A toy robot's pelvis closes in two halves round the bottom of its trunk and the tops of its legs. This is the rear half. Sizes in mm: x from the middle, y back from the seam between the halves, z above the floor.

- Trunk: its underside is an arc of radius 108, lowest at z 110.3. A hollow plug hangs from it, x ±14.5, down to z 91.5 and back to y 15. At x ±7, z 99 it has round holes, 8.8 wide in its rear wall and 8.2 in its front wall, which ends at y -15. Trunk and pelvis must hold together.
- Each leg: a round barrel of radius 12 on the axis z 97.5, from x 26.9 outward. From it a block runs inward to x 15.1, between z 92 and 105 and back to y 7. A flange on the block lies at x 22.5 to 24.3.
- The legs must neither turn nor pull out. Shaking the toy by one leg puts 0.5 N·m on a hip.
- The front half is drawn to suit.
- Quantity: 100,000 a year.

The legs must be locked yet drop in during assembly, so each leg's block lies in open slots in two ribs, 2.0 and 1.8 mm thick. The outer rib also lies just outboard of the leg's flange, which stops the leg from pulling out.

With a lever of about 9 mm across the block, 0.5 N·m becomes 56 N. On 3.8 mm of rib over 7 mm of length that is 2 MPa, which is little for ABS.

Two screw wells at x ±7, z 99 run forward right through the trunk's plug. The same two 2.6 mm screws therefore close the pelvis and tie it to the trunk. Gussets above and below each well end 0.1 mm behind the plug and keep it from rocking.

The shell is injection moulded with 2 mm walls. Ribs, slots and wells all lie along the mould's opening direction, so it needs no slides.

CAD program (CadQuery, mm):

```python
"""Rear pelvis."""

import math
import cadquery as cq

DRAFT, RIB_DRAFT = 1.5, 0.6
PLAY = 0.15
BIG = 2.6
SEAT = 1.6  # plastic under a screw's head
SPIGOT = 1.2  # a boss stands this far in the end of its well
WAIST_Z, WAIST_R = 110.3, 108
PELVIS_ROWS = ((82.6, -9, 9, 7, 2.2), (84.5, -20, 20, 15, 2.3), (87.5, -26, 26, 19.5, 2.5), (94, -31.5, 31.5, 24.5, 2.6), (102, -35, 35, 27.5, 2.6), (110, -36, 36, 29, 2.6), (121, -37, 37, 30, 2.6))
PELVIS_WALL = 2.0
CROTCH = (90.5, 10.5)  # centre height, radius
PELVIS_SCREWS, PELVIS_SEAT, GUSSET = [(7, 99), (-7, 99)], -13.7, 9
WAIST_DEPTH = 15
HIP_Z = 97.5
HIP_R = 12
HIP_KEY, HIP_RIB, INNER_RIB = (92, 105, 7), (24.4, 26.6), (15.1, 17.1)  # the key's foot, top and half depth; the pelvis ribs that it lies in
LEAN = math.tan(math.radians(DRAFT))


def prism(x0, x1, z0, z1, start, end, draft, grow=0.0):
    """A rectangular block along y; it has its size at start and narrows by the draft toward end."""
    wide, high = abs(x1 - x0) + 2 * grow, abs(z1 - z0) + 2 * grow
    shrink = 2 * (end - start) * math.tan(math.radians(draft))
    return (
        cq.Workplane("ZX", origin=((x0 + x1) / 2, start, (z0 + z1) / 2))
        .rect(high, wide)
        .workplane(offset=end - start)
        .rect(high - shrink, wide - shrink)
        .loft(ruled=True)
    )


def turned(profile, at):
    """A body of revolution along y from corners (radius, place along the axis)."""
    plane = cq.Plane(origin=(at[0], 0, at[1]), xDir=(0.6, 0, 0.8), normal=(-0.8, 0, 0.6))
    return cq.Workplane(plane).polyline(profile).close().revolve(360, (0, 0, 0), (0, 1, 0))


def running(steps):
    """The running total of the steps, from 0."""
    run = [0]
    for step in steps:
        run.append(run[-1] + step)
    return run


def between(places, values, place):
    k = min(max(sum(p <= place for p in places), 1), len(places) - 1)
    t = (place - places[k - 1]) / (places[k] - places[k - 1])
    return [a + (b - a) * t for a, b in zip(values[k - 1], values[k])]


def section(at, low, high, depth, full, tilt):
    """Half a section of a skin: an arch from low to high that leans in from the parting plane."""
    mid, half, fine = (low + high) / 2, (high - low) / 2, []
    for k in range(201):
        c, s = math.cos(k * math.pi / 200), math.sin(k * math.pi / 200)
        r = (abs(c) ** full + abs(s) ** full) ** (-1 / full)
        fine.append((mid + (half - LEAN * depth * r * s) * r * c, depth * r * s * (0 < k < 200)))
    run = running(math.dist(a, b) for a, b in zip(fine, fine[1:]))
    points = [between(run, fine, run[-1] * k / 12) for k in range(13)]
    ways = [cq.Vector(-LEAN, way, tilt * way).normalized() * (run[-1] / 12) for way in (1, -1)]
    return cq.Edge.makeSpline(
        [cq.Vector(u, h, at + tilt * h) for u, h in points],
        tangents=ways,
        parameters=list(range(13)),
        scale=False,
    )


def flowing(rows, grow):
    """Close rows on the smooth curves that the given rows guide, moved outward by grow."""
    rows = list(rows)
    for _ in range(4):
        rows = [rows[0], *(between((0, 1), pair, t) for pair in zip(rows, rows[1:]) for t in (0.25, 0.75)), rows[-1]]
    places, guides = [r[0] for r in rows], []
    for column, out in ((1, -1), (2, 1), (3, 1)):
        slopes = [math.atan2(b[column] - a[column], b[0] - a[0]) for a, b in zip(rows[:1] + rows, rows[1:] + rows[-1:])]
        moved = [(r[0] - out * grow * math.sin(s), r[column] + out * grow * math.cos(s)) for r, s in zip(rows, slopes)]
        moved = [m for k, m in enumerate(moved) if all(m[0] > earlier[0] for earlier in moved[:k])]
        guides.append(([m[0] for m in moved], moved))
    steps = [places[0] - grow + (places[-1] - places[0] + 2 * grow) * k / 200 for k in range(201)]
    return [(s, *(between(*g, s)[1] for g in guides), between(places, rows, min(max(s, places[0]), places[-1]))[4]) for s in steps]


def half_body(arches):
    """The solid under a loft of arches, standing on the parting plane."""
    # Each arch and its mirror image close a section; the half above the parting plane is kept.
    whole = cq.Solid.makeLoft([cq.Wire.assembleEdges([a, a.mirror("XZ")]) for a in arches])
    arched = max(whole.Faces(), key=lambda f: f.Center().y)
    rims = [e for e in arched.Edges() if abs(e.positionAt(0.5).y) < 1e-4]
    across = sorted((e for e in arched.Edges() if abs(e.positionAt(0.5).y) > 1e-4), key=lambda e: e.startPoint().z)
    ends = [(e, cq.Edge.makeLine(e.startPoint(), e.endPoint())) for e in (across[0], across[-1])]
    loops = [*ends, rims + [chord for _, chord in ends]]
    caps = [cq.Face.makeFromWires(cq.Wire.assembleEdges(list(loop))) for loop in loops]
    solid = cq.Solid.makeSolid(cq.Shell.makeShell([arched, *caps]))
    return cq.Workplane(obj=solid)


def skin(rows, grow=0.0):
    """One half of a sculpted body, lofted through its rows; grow moves its skin outward."""
    fine, count = flowing(rows, grow), min(2 * len(rows) + 5, 23)
    run = running(math.hypot(b[0] - a[0], max(abs(b[c] - a[c]) for c in (1, 2, 3))) for a, b in zip(fine, fine[1:]))
    return half_body([section(*between(run, fine, run[-1] * k / (count - 1)), 0.6 * LEAN * (1 - 2 * k / (count - 1))) for k in range(count)])


def boss_d(screw):
    return screw + 2.7


def well_d(screw):
    return screw + 3.0


def well(at, seat, root, screw):
    """The tube of a screw well, whose end takes the boss."""
    r, cup = well_d(screw) / 2 + 1.2, boss_d(screw) / 2 + 0.1
    lean = (root - seat) * math.tan(math.radians(RIB_DRAFT))
    return turned([(0, seat), (cup, seat), (cup + 0.2, seat - SPIGOT), (r, seat - SPIGOT), (r + lean, root), (0, root)], at)


def well_bore(at, seat, root, screw):
    r, clear = well_d(screw) / 2, screw / 2 + PLAY
    lean = (root - seat) * math.tan(math.radians(RIB_DRAFT))
    return turned([(0, seat), (clear, seat), (clear, seat + SEAT), (r, seat + SEAT), (r + lean, root), (0, root)], at)


def above_waist(grow=0.0):
    """All that lies above the curved waist seam."""
    r = WAIST_R + grow + 0.07
    return turned([(0, -5), (r, -5), (r - 65 * math.tan(math.radians(0.8)), 60), (0, 60)], (0, WAIST_Z + WAIST_R))


def pelvis_body(grow=0.0):
    rows = [(z, a, b, depth * 0.88, full) for z, a, b, depth, full in PELVIS_ROWS]
    plane = cq.Plane(origin=(0, 0, CROTCH[0]), xDir=(0.6, 0, 0.8), normal=(0, 1, 0))
    crotch = cq.Workplane(plane).sphere(CROTCH[1] + grow, angle1=0)
    return skin(rows, grow).union(crotch)


def pelvis_notches():
    """Room for the hip barrels and their keys, and all above the waist."""
    r, (low, high, deep) = HIP_R + 0.3, HIP_KEY
    arch = (
        cq.Workplane("YZ")
        .polyline([(-r - 0.5, 70), (r + 0.5, 70), (r, HIP_Z + r), (-r, HIP_Z + r)])
        .close()
        .extrude(50, both=True)
        .edges("|X")
        .edges(">Z")
        .fillet(r - 0.2)
    )
    hips = [arch.intersect(prism(h * HIP_RIB[1], h * 45, 60, 120, 0, 15, 1)) for h in (1, -1)]
    keys = [prism(h * (INNER_RIB[0] - 1), h * (HIP_RIB[1] + 1), low, high, 0, deep + 0.05, 1, 0.1) for h in (1, -1)]
    return [above_waist(PLAY), *hips, *keys]


def pelvis_shell():
    ribs = [prism(h * (near + 0.1), h * (far - 0.1), 80, 125, 0, 30, -RIB_DRAFT) for near, far in (HIP_RIB, INNER_RIB) for h in (1, -1)]
    ribs += [prism(x - 0.7, x + 0.7, z + up * 1.9, z + up * GUSSET, WAIST_DEPTH + 0.1, 32, -RIB_DRAFT) for x, z in PELVIS_SCREWS for up in (1, -1)]  # they also hold the waist plug
    posts = [well(at, PELVIS_SEAT, 32, BIG) for at in PELVIS_SCREWS]
    inner = ribs[0]
    for shape in ribs[1:] + posts:
        inner = inner.union(shape)

    # Bosses and ribs, trimmed where they run into the wall; past the parting plane they stand free.
    free = cq.Workplane("XY").box(800, 400, 800).translate((0, -200, 0))
    inner = inner.intersect(pelvis_body(-1.2).union(free))

    shell = pelvis_body().cut(pelvis_body(-PELVIS_WALL)).union(inner)
    for notch in pelvis_notches():
        shell = shell.cut(notch)
    return shell


pelvis = pelvis_shell()
for at in PELVIS_SCREWS:
    pelvis = pelvis.cut(well_bore(at, PELVIS_SEAT, 34, BIG))

result = pelvis
```
